This bridge stands over the sliding cutter of a mower and carries the drive that lifts it. Origin: the cutter's axis, at the height of four screw seats at (±42, ±40).

- Lift screw on the axis: its bearing, 16 × 5 mm, has its lower face at 55. The drive pulls up or down with up to 290 N; the cutter weighs 11 N.
- Gearmotor Ø25 hangs at (0, 57): pilot Ø7, two M3 screws 17 apart. It drives a gear of Ø91.5 on the axis, which starts at 61; between Ø13 and Ø79 it is hollow from below, up to 64.
- Two 8 mm guide rods at x ±52 end at 57. They are fixed below; only the left one may locate.
- The carriage's sleeves must stop at 53. Its screw heads, at (±26, ±26), then reach 52.9.
- A Hall sensor on top at (0, −34) reads a magnet below.

It works dry inside the hull. 40,000 a year.

One moulding sets bearing, motor and rods to each other, which keeps the gears at their 57 mm. PA6-GF30 is strong, and the sensor reads through it.

The plate is 5 mm thick with its underside at 53, so it is itself the upper stop. Four 8.6 mm holes clear the screw heads, which would otherwise miss it by only 0.1 mm. Four hollow legs go down to the seats, and the screws are driven inside them.

The bearing drops in from above onto a 2 mm lip: 290 N / (π × 16 × 2) = 2.9 MPa in shear. Two small bosses take a plate that holds it down.

The left rod has a round bore, the right one a slot 9.4 mm long, so shrinkage can't bind the carriage.

At the upper stop the sleeves push up at x ±52 while the bearing pulls the middle down. As a beam about 100 mm wide, a 3 mm plate would then see 290 × 104 / 4 / 150 = 50 MPa at stall and, with a modulus of 6000 MPa, which is what PA6-GF30 keeps once it has taken up moisture from the air, bow by 290 × 104³ / (48 × 6000 × 225) = 5.0 mm: the gear would come down on the rods' bosses. So the plate is 5 mm thick, and stays at 3 only under the sensor, its lead and the motor's screws. Counting just the 86 mm of its width that are 5 mm thick, it sees 290 × 104 / 4 / 358 = 21 MPa and bows by 290 × 104³ / (48 × 6000 × 896) = 1.3 mm. The bosses are only 1.5 mm thick over the rods, so the gear runs 2.3 mm above them and stays clear. Under the cutter's weight alone the plate hardly moves.

The model, in build123d:

```python
"""Lift frame. Here z = 0 lies 136 mm below the four screw seats; x and y start from the cutter's axis."""

import math
from functools import cache
from build123d import *

CUT = Mode.SUBTRACT
DRAFT = 1
PIN_DRAFT = 0.6
LEAST_DRAFT = 0.55
SIDES = (-1, 1)
BIG = (4.2, 3.4, 4.6, 8.6)
SMALL = (2.9, 2.3, 3.2, 6)
WALL = 3
CUP_SCREW_R = 37
ROD_X = 52
ROD_Z = 123
ROD_LENGTH = 70
ROD_SLOT = (9.4, 8.15, 3.5)  # the right rod only keeps carriage and frame from turning, so their shrinkage doesn't bind: length, width, corners
FRAME_Z = 189
FRAME_LEGS = (42, 40)
FRAME_FOOT = 136
FRAME_T = 5  # of the plate, against its bow at the upper stop; under the sensor, its lead and the motor's screws it is WALL
HOME_Y = -34
GEAR_MODULE = 1.5
GEAR_TEETH = (59, 17)
LIFT_BEARING_Z = (191, 196)  # it stands on a lip, which bears the cutter's weight and the drive's pull
BEARING_PLATE = (14.4, 1, 14)  # over its outer ring: hole, thickness, its screws from the axis
GEAR_CENTRES = GEAR_MODULE * sum(GEAR_TEETH) / 2
LIFT_MOTOR = (25, 52, 17)  # diameter, length, distance of its screws


def both(half):
    """A whole outline from its right half."""
    return (*half, *((-x, *rest) for x, *rest in reversed(half) if x))


def polar(radius, angle):
    return radius * math.cos(math.radians(angle)), radius * math.sin(math.radians(angle))


def slope(height, angle=DRAFT):
    return abs(height) * math.tan(math.radians(angle))


def corners(points):
    """For each corner: its place, its radius, and the unit ways to the corners before and after."""
    spots = [Vector(p[0], p[1]) for p in points]
    return [(p, (*points[k], 0)[2], (spots[k - 1] - p).normalized(), (spots[(k + 1) % len(spots)] - p).normalized()) for k, p in enumerate(spots)]


def grown(points, by):
    """The outline moved outward by so much, its radii with it."""
    turn = math.copysign(1, sum(a[0] * b[1] - a[1] * b[0] for a, b in zip(points, (*points[1:], points[0]))))
    moved = []
    for p, radius, back, on in corners(points):
        first, second = Vector(-back.Y, back.X) * turn, Vector(on.Y, -on.X) * turn
        q = p + (first + second) * (by / (1 + first.dot(second)))
        moved.append((q.X, q.Y, radius and max(radius + by * math.copysign(1, on.cross(back).Z * turn), 0.5)))
    return tuple(moved)


def sketch(points, plane=Plane.XY):
    """A face through (x, y) or (x, y, corner radius); the plane may be a height."""
    runs = []
    for p, radius, back, on in corners(points):
        half = math.radians(back.get_angle(on) / 2)
        reach = radius / math.tan(half)
        runs.append((p + back * reach, p + (back + on).normalized() * radius * (1 / math.sin(half) - 1), p + on * reach) if radius else (p,))
    edges = []
    for run, after in zip(runs, runs[1:] + runs[:1]):
        edges += [Edge.make_three_point_arc(*run)] if len(run) == 3 else []
        edges.append(Edge.make_line(run[-1], after[0]))
    face = Face(Wire(edges))
    return (plane if isinstance(plane, Plane) else Plane.XY.offset(plane)) * (face if face.normal_at().Z > 0 else -face)


def section(points):
    """A face through (radius, z) for a revolve about z."""
    return sketch(points, Plane.XZ)


def oblong(width, length, radius=0, x=0, y=0):
    return tuple((x + a * width / 2, y + b * length / 2, radius) for a, b in ((1, -1), (1, 1), (-1, 1), (-1, -1)))


def drafted(points, start, end, draft=DRAFT):
    """A prism with the outline at the height start, which narrows toward the height end."""
    return Solid.make_loft([sketch(points, start).outer_wire(), sketch(grown(points, -slope(end - start, draft)), end).outer_wire()], ruled=True)


def turned(points):
    return Solid.revolve(section(points), 360, Axis.Z)


def peg(diameter, start, end, draft=DRAFT):
    """A round prism with this diameter at the height start, which narrows toward the height end."""
    return turned(((0, start), (diameter / 2, start), (diameter / 2 - slope(end - start, draft), end), (0, end)))


def frame_legs():
    return [(a * FRAME_LEGS[0], b * FRAME_LEGS[1]) for a in SIDES for b in SIDES]


def cup_screws():
    return [polar(CUP_SCREW_R, 45 + 90 * k) for k in range(4)]


def rod_slot(start, mouth):
    """It widens from the height start to a lead-in at its mouth."""
    plan, neck = oblong(*ROD_SLOT, ROD_X), mouth + math.copysign(0.5, start - mouth)
    draft = slope(neck - start, LEAST_DRAFT)
    return Solid.make_loft([sketch(grown(plan, by), z).outer_wire() for by, z in ((0, start), (draft, neck), (draft + 0.5, mouth))], ruled=True)


PLATE_HOLES = [(side * BEARING_PLATE[2], 0) for side in SIDES]


@cache
def make_lift_frame():
    """The bearing goes in from above, down to a lip, and a plate keeps it there."""
    top, seat, (lip, crown) = FRAME_Z + FRAME_T, FRAME_Z + WALL, LIFT_BEARING_Z
    x, y = FRAME_LEGS
    motor, rod_top = GEAR_CENTRES, ROD_Z + ROD_LENGTH + 0.2
    plan = both(((x + 11, -y - 10, 10), (ROD_X + 11, 0, 12), (x + 11, y + 10, 10), (15, motor + 14, 10)))
    with BuildPart() as frame:
        add(drafted(plan, FRAME_Z, top))
        add([Pos(*spot) * peg(15.4, FRAME_Z + 1, FRAME_FOOT) for spot in frame_legs()])
        add([Pos(-ROD_X, 0) * peg(13, top - 1, rod_top + 1.5), drafted(grown(oblong(*ROD_SLOT, ROD_X), 2.4), top - 1, rod_top + 1.5), peg(22, top - 1, crown)])
        add([Pos(*spot) * peg(SMALL[3] + 1.2, top - 1, crown) for spot in PLATE_HOLES])
        add([Pos(*spot) * turned(((0, FRAME_FOOT), (BIG[2] / 2, FRAME_FOOT), (BIG[2] / 2, FRAME_FOOT + WALL), (4.4, FRAME_FOOT + WALL), (5.3, top), (0, top))) for spot in frame_legs()], mode=CUT)
        add([Pos(-ROD_X, 0) * turned(((0, FRAME_Z), (4.5, FRAME_Z), (4.05, FRAME_Z + 0.5), (4.05, rod_top), (0, rod_top))), rod_slot(rod_top, FRAME_Z)], mode=CUT)
        revolve(section(((0, FRAME_Z), (6.8, FRAME_Z), (6.8, lip), (7.97, lip), (7.97, crown - 0.5), (8.4, crown), (0, crown))), Axis.Z, mode=CUT)
        add([Pos(*spot) * peg(SMALL[1] + 0.1, crown, FRAME_Z, PIN_DRAFT) for spot in PLATE_HOLES], mode=CUT)
        add([Pos(*spot) * peg(8.6, top, FRAME_Z, 0) for spot in cup_screws()], mode=CUT)
        recesses = oblong(75, 14, 0, 27.5, HOME_Y + 2), oblong(LIFT_MOTOR[2] + 8, 8, 3, 0, motor)  # the sensor's runs out to the right, for its lead
        add([drafted(recess, seat, top, -DRAFT) for recess in recesses], mode=CUT)
        add([Pos(0, motor) * peg(7.2, top, FRAME_Z, 0), *(Pos(side * LIFT_MOTOR[2] / 2, motor) * peg(3.3, top, FRAME_Z, 0) for side in SIDES)], mode=CUT)
    return frame.part


result = make_lift_frame()
```
